Design the coloured panel on the back of the toy robot's right shoulder cap. The cap's single closing screw sits under it and must stay reachable for repairs. Origin at that screw's axis; x points away from the trunk, y up, depth rearward from the cap's seam. The screw's head is 4.9 mm across, deep in a well that is 6 mm wide at the surface. The cap's back is highest along y ≈ −2, where its two slopes would meet at depth 23.5 but are rounded off to 22.9, and falls to 18.2 at y = 16 and to 21 at y = −14. This field begins at about x = −12; its far edge passes about (11, 15), (11.5, −4) and (5.5, −12), and bevels lie beyond. The cap wall is 1.6 mm and may be pierced, to 1.5 mm behind it, but not within 5 mm of the screw's axis. The panel meets only hands and falls. Colours change each season. Quantity: 120,000 a year.

Seasonal colour on a cap that keeps its own colour calls for a separate plate: ABS, moulded and then sprayed, with its pegs left bare for cement.

The plate is shaped to the cap's two slopes, with its fold along the crest. It stands 1.1 mm proud, with 0.06 mm beneath for cement. Its outline roughly follows the field, from x = −12.4 to 14, and laps a little over the bevels.

A 5.6 mm hole at the origin passes the 4.9 mm screw head and a driver. The cap can therefore be opened without prising off the panel.

Two 2.4 mm pegs at (−6.5, 9) and (−6.5, −7) fix both place and angle. They reach 2.6 mm below the cap's surface and stand clear of the screw's well. The edges have 1.5° of draft, and pegs, hole and edges all share one pull.

The part in CadQuery (millimetres):

```python
"""Right rear panel."""

import cadquery as cq
import math


def lean(degrees):
    return math.tan(math.radians(degrees))


DRAFT = 2  # shells
PANEL_DRAFT = 1.5
# rows of the cap: y and x of both ends, depth, bevels, drops, ease
CAP = [((21.3, 20.5), (-15.4, 6), 13, (2.5, 5), (3, 4), 0), ((17, 15), (-15.4, 18.5), 18.2, (2.5, 7), (2.5, 6), 2.5), ((0, -4), (-15.4, 21), 23.5, (2.5, 8.5), (2.5, 7), 6),
       ((-16, -12), (-15.4, 12), 21, (2.5, 6), (2.5, 5), 2), ((-20.5, -16.5), (-15.4, 3), 16, (2.5, 4), (2.5, 3), 0)]
CAP_EASE = 2
PANEL, PANEL_R = [(-12.4, 15), (-1, 14.8), (11.8, 12.2), (14, -3), (1, -10.8), (-12.4, -13.8)], (1, 30, 1.5, 1.5, 30, 1)
PANEL_PEGS = [(-6.5, 9), (-6.5, -7)]
PEG_D = 2.4
PROUD = 1.1


def mitres(outline):
    """For each corner, its shift when all edges move inward by 1."""
    p = [cq.Vector(*q) for q in outline]
    hand = math.copysign(1, sum(a.cross(b).z for a, b in zip(p, p[1:] + p[:1])))
    n = [cq.Vector(0, 0, hand).cross((b - a).normalized()) for a, b in zip(p, p[1:] + p[:1])]
    return [(a + b) * (1 / (1 + a.dot(b))) for a, b in zip(n[-1:] + n, n)]


def contour(outline, r, z, by=0):
    """The outline at height z with its corners rounded by r (one for each), moved inward."""
    p = [cq.Vector(q[0] + m.x * by, q[1] + m.y * by, z) for q, m in zip(outline, mitres(outline))]
    ends = []
    for k, corner in enumerate(p):
        a, b = (p[k - 1] - corner).normalized(), (p[(k + 1) % len(p)] - corner).normalized()
        radius, half = max(r[k] - by, 0.2), math.acos(a.dot(b)) / 2
        run = radius / math.tan(half)
        ends.append((corner + a * run, corner + (a + b).normalized() * (radius * (1 / math.sin(half) - 1)), corner + b * run))
    edges = []
    for corner, following in zip(ends, ends[1:] + ends[:1]):
        edges += [cq.Edge.makeThreePointArc(*corner), cq.Edge.makeLine(corner[2], following[0])]
    return cq.Wire.assembleEdges(edges)


def slab(outline, z0, z1, r, draft):
    """A drafted extrusion: the outline holds at z0 and narrows toward z1."""
    wires = [contour(outline, r, z0), contour(outline, r, z1, abs(z1 - z0) * lean(draft))]
    return cq.Workplane(obj=cq.Solid.makeLoft(wires, True))


def peg(at, z0, z1, d=PEG_D):
    """A plain peg whose tip, at z1 below z0, has a lead-in."""
    return cq.Workplane("XY", origin=(*at, z1)).circle(d / 2).extrude(z0 - z1).faces("<Z").chamfer(0.3)


def eased(points, eases):
    """A polyline with eased corners, as the control points of straight and curved stretches."""
    cuts, out = [], []
    for i in range(len(points) - 1):
        run = points[i + 1] - points[i]
        a, b = (min(eases[k] / run.Length, 0.42) for k in (i, i + 1))
        cuts.append([points[i] + run * a, points[i + 1] - run * b])
    for i, cut in enumerate(cuts):
        if eases[i]:
            out.append([cuts[i - 1][1], points[i], cut[0]])
        out.append(cut)
    return out


def inward(rings, wall):
    """The rings of a cage moved inward by the wall."""
    count = len(rings[0])
    middle = sum((p for ring in rings for p in ring), cq.Vector()) * (1 / (len(rings) * count))
    quads = {(i, j): (rings[i][j], rings[i][j + 1], rings[i + 1][j + 1], rings[i + 1][j]) for i in range(len(rings) - 1) for j in range(count - 1)}
    area = {key: (c - a).cross(d - b) for key, (a, b, c, d) in quads.items()}
    hand = math.copysign(1, sum(area[key].dot(middle - quads[key][0]) for key in quads))
    out = []
    for i, ring in enumerate(rings):
        planes = []
        if i in (0, len(rings) - 1):
            n = sum((a.cross(b) for a, b in zip(ring, ring[1:] + ring[:1])), cq.Vector()).normalized()
            planes = [(n * math.copysign(1, n.dot(middle - ring[0])), wall, 1e8)]
        out.append([])
        for j, p in enumerate(ring):
            near = [area[key].normalized() * hand for key in ((i - 1, j - 1), (i - 1, j), (i, j - 1), (i, j)) if key in area]
            terms = planes + [(n, wall, 40 if abs(n.z) < 0.1 else 1) for n in near] + [(cq.Vector(*e), 0, 0.03) for e in ((1, 0, 0), (0, 1, 0), (0, 0, 1))]
            a, b, c = (sum((n * (w * n.toTuple()[k]) for n, _, w in terms), cq.Vector()) for k in range(3))
            goal = sum((n * (w * d) for n, d, w in terms), cq.Vector())
            rim = j in (0, count - 1)
            if rim:  # the rim stays in the parting plane
                a, b, c, goal = cq.Vector(a.x, a.y, 0), cq.Vector(b.x, b.y, 0), cq.Vector(0, 0, 1), cq.Vector(goal.x, goal.y, 0)
            shift = cq.Vector(goal.dot(b.cross(c)), a.dot(goal.cross(c)), a.dot(b.cross(goal))) * (1 / a.dot(b.cross(c)))
            if not rim:
                shift = shift + sum((n * (d - n.dot(shift)) for n, d, _ in planes), cq.Vector())
            out[-1].append(p + shift)
    return out


def stretch_edge(points):
    """A straight or curved edge from its two or three control points."""
    points = list(points)
    return cq.Edge.makeLine(*points) if len(points) == 2 else cq.Edge.makeBezier(points)


def along_curve(points, t):
    """The place at t on a curve with three control points."""
    a, b, c = points
    return a * (1 - t) ** 2 + b * (2 * t * (1 - t)) + c * t ** 2


def patch(net):
    """The face over a net of two or three control points each way."""
    first, last = [line[0] for line in net], [line[-1] for line in net]
    if len(net[0]) == 2:
        return cq.Face.makeRuledSurface(stretch_edge(first), stretch_edge(last))
    if len(net) == 2:
        return cq.Face.makeRuledSurface(stretch_edge(net[0]), stretch_edge(net[1]))
    border = [stretch_edge(s) for s in (net[0], last, net[-1][::-1], first[::-1])]
    steps = (0.25, 0.5, 0.75)
    inside = [along_curve([along_curve(line, v) for line in net], u) for u in steps for v in steps]
    return cq.Face.makeNSidedSurface(border, inside)


def cage(rings, across, along):
    """A solid lofted through rings of corner points, flat at both ends, its edges eased across and along. The rings start and end in the parting plane."""
    sections, faces = [eased(ring, across) for ring in rings], []
    for stretch in zip(*sections):
        for net in zip(*(eased(column, along) for column in zip(*stretch))):
            faces.append(patch(net))
    shut = [[ring[0], ring[-1]] for ring in (rings[0], rings[-1])]
    rims = eased([r[0] for r in rings], along) + eased([r[-1] for r in rings], along)
    for outline in (sections[0] + shut[:1], sections[-1] + shut[1:], rims + shut):
        faces.append(cq.Face.makeFromWires(cq.Wire.assembleEdges([stretch_edge(s) for s in outline])))
    return cq.Workplane(obj=cq.Solid.makeSolid(cq.Shell.makeShell(faces)))


def cap_skin(wall=0):
    """The upper half of the cap, through its rows. With wall: moved inward by it."""
    ends = [[cq.Vector(x, y, 0) for x, y in zip(row[1], row[0])] for row in CAP]
    outline = [e[0] for e in ends] + [e[1] for e in reversed(ends)]
    leans = [m * lean(DRAFT) for m in mitres([(p.x, p.y) for p in outline])]
    rings = []
    for k, ((_, _, deep, bevels, drops, _), (front, rear)) in enumerate(zip(CAP, ends)):
        way = (rear - front).normalized()
        halves = [[p + m * h + way * u + cq.Vector(0, 0, h) for u, h in ((0, 0), (0, deep - drop), (bevel, deep))]
                  for p, m, bevel, drop in zip((front, rear), (leans[k], leans[-1 - k]), (bevels[0], -bevels[1]), drops)]
        rings.append(halves[0] + halves[1][::-1])
    if wall:
        rings = inward(rings, wall)
    return cage(rings, [0, *[CAP_EASE] * 4, 0], [row[5] for row in CAP])


def depth(skin, at):
    """How far from the parting plane a skin lies at a place."""
    line = cq.Edge.makeLine(cq.Vector(*at, 0), cq.Vector(*at, 45))
    return max(v.Z for v in line.intersect(skin.val()).Vertices())


def make_right_rear_panel():
    # a trim plate that lies on the cap
    panel = slab(PANEL, 16, 45, PANEL_R, PANEL_DRAFT).intersect(cap_skin(-PROUD)).cut(cap_skin(-0.06))

    # pegs
    skin = cap_skin()
    for at in PANEL_PEGS:
        z = depth(skin, at)
        panel = panel.union(peg(at, z + PROUD / 2, z - 2.6))

    # screw hole
    return panel.cut(cq.Workplane("XY", origin=(0, 0, 21)).circle(5.6 / 2).extrude(9))


result = make_right_rear_panel()
```
